Design one rear arm for a small quadcopter; the same piece should serve left and right. Measure from the motor's axis, x outward along the arm.

The motor sits on top, with four M3 screws on a 16 mm circle at 45° to the arm. A hex key must reach the screw in its shaft from below. The inner end lies between two plates 5 mm apart, which begin at x -84, and stops against a flat at x -113. One M3 clamp screw is at x -91. Another, at (-104.5, 0.2), also holds the electronics and must stay in when the arm is pulled out. A 5.7 mm screw head hangs between the plates at (-93.6, 10.1).

Thrust is 18 N upward, and crashes are routine. We use 4,000 a year and must keep them cheap. The router can't extract conductive dust.

The gap between the plates makes the arm 5 mm thick. Carbon sheet would be far stiffer, but its dust is conductive, so this is glass-epoxy laminate (G10 or FR4), routed. Its dust doesn't conduct, so the router can extract it. Apart from one slot the outline is symmetric, so the arm turns over for the other side.

The root is 14 mm wide, which just passes the hanging screw head. A 3.2 mm slot, open at the inner end, straddles the electronics screw, so the arm slides out past it. The waist is 9.6 mm wide: 18 N × 72 mm on a section modulus of 40 mm³ gives 32 MPa.

Glass-epoxy bears about 340 MPa, so the waist breaks at a knock near 190 N. With E about 20 GPa the end bends about 1.8 mm at full thrust.

Phenolic laminate is cheaper, and its dust doesn't conduct either. But its end would bend about 4.4 mm at full thrust (E about 8 GPa), and a knock near 80 N would break the arm. With crashes routine, that is too weak. Glass-epoxy costs more, wears cutters faster and makes the arm about a third heavier, at 14 g, and a hard crash can still break it.

A 7 mm hole under the motor passes the key. The head widens round the motor's screws and has a small window beyond them. Both outer edges have 0.4 mm chamfers.

The model, in CadQuery:

```python
"""Rear arm."""

import math
import cadquery as cq

REAR_MOTOR, REAR_SWEEP = (84, 83), 49  # right-hand motor, and its arm's angle from +x
ARM_T = 5  # glass-epoxy sheet, G10 or FR4
FRONT_POST_Y = -41
MID_POST_Y = 19
STACK_Y, STACK_PITCH = (FRONT_POST_Y + MID_POST_Y) / 2, 30.5  # standard 30.5 mm flight stack
M3_CLEAR = 3.2
EDGE = 0.4  # chamfer on the routed plates
ARM_HEAD = [(-24, 4.8, 30), (-12.5, 6.2, 12), (-6, 10.8, 2), (-1, 8.6, 2.5), (6, 11, 2.5), (11, 8.2, 3), (18.5, 5.2, 6), (21.5, 1.9, 3)]  # x runs outward from the motor
REAR_ARM_ROOT = [(-113, 7, 1), (-92, 7, 10), (-72, 4.8, 80)]
ARM_WINDOW = [(9.5, 3.2, 1.1), (19.5, 0, 1.1)]
REAR_BOLT = -91  # outer root bolt, along the arm
MOTOR_PCD, SHAFT_OPENING = 16, 7  # standard 22xx motor face: four M3 on a 16 mm circle


def lengthwise(half):
    """All corners of an outline that is symmetric about the x axis."""
    return [*half, *[(x, -y, r) for x, y, r in reversed(half) if y]]


def legs(corners):
    """Each corner, the directions to its neighbours, half the angle between them, and its radius."""
    points = [cq.Vector(x, y) for x, y, _ in corners]
    for k, corner in enumerate(points):
        back, ahead = ((points[(k + step) % len(points)] - corner).normalized() for step in (-1, 1))
        yield corner, back, ahead, back.getAngle(ahead) / 2, corners[k][2]


def outline(corners):
    """A closed wire through corners (x, y, radius), each rounded by its radius."""
    bends = [(corner + back * (radius / math.tan(half)), corner + (back + ahead).normalized() * (radius / math.sin(half) - radius), corner + ahead * (radius / math.tan(half)))
             for corner, back, ahead, half, radius in legs(corners)]
    last = bends[-1][2]
    wire = cq.Workplane("XY").moveTo(last.x, last.y)
    for start, middle, end in bends:
        wire = wire.lineTo(start.x, start.y).threePointArc((middle.x, middle.y), (end.x, end.y))
    return wire.close()


def polar(radius, angle):
    return radius * math.cos(math.radians(angle)), radius * math.sin(math.radians(angle))


REAR_ARM = cq.Location((*REAR_MOTOR, 0), (0, 0, 1), REAR_SWEEP)
STACK_HOLE = cq.Location((STACK_PITCH / 2, STACK_Y + STACK_PITCH / 2, 0))
MOTOR_HOLES = [polar(MOTOR_PCD / 2, 45 + 90 * k) for k in range(4)]
REAR_ARM_HOLES = [*MOTOR_HOLES, (REAR_BOLT, 0)]
REAR_FORK = (REAR_ARM.inverse * STACK_HOLE).toTuple()[0][:2]  # the stack screw, along and across the arm


def arm_outline(root):
    return lengthwise([*root, *ARM_HEAD])


def arm_fork(root, screw):
    """A slot from the butt to the stack screw, so that the arm draws out while the stack stays"""
    (x, y), half, mouth = screw, M3_CLEAR / 2, root[0][0] - 2.5
    return [(end, y + side * half, half - 0.1) for end, side in ((mouth, -1), (x + half + 0.1, -1), (x + half + 0.1, 1), (mouth, 1))]


part = outline(arm_outline(REAR_ARM_ROOT)).extrude(ARM_T)
part = part.faces("<Z or >Z").edges().chamfer(EDGE)
for opening in (lengthwise(ARM_WINDOW), arm_fork(REAR_ARM_ROOT, REAR_FORK)):
    part = part.cut(outline(opening).extrude(ARM_T))
part = part.cut(cq.Workplane("XY").circle(SHAFT_OPENING / 2).extrude(ARM_T))
part = part.cut(cq.Workplane("XY").pushPoints(REAR_ARM_HOLES).circle(M3_CLEAR / 2).extrude(ARM_T))

result = part
```
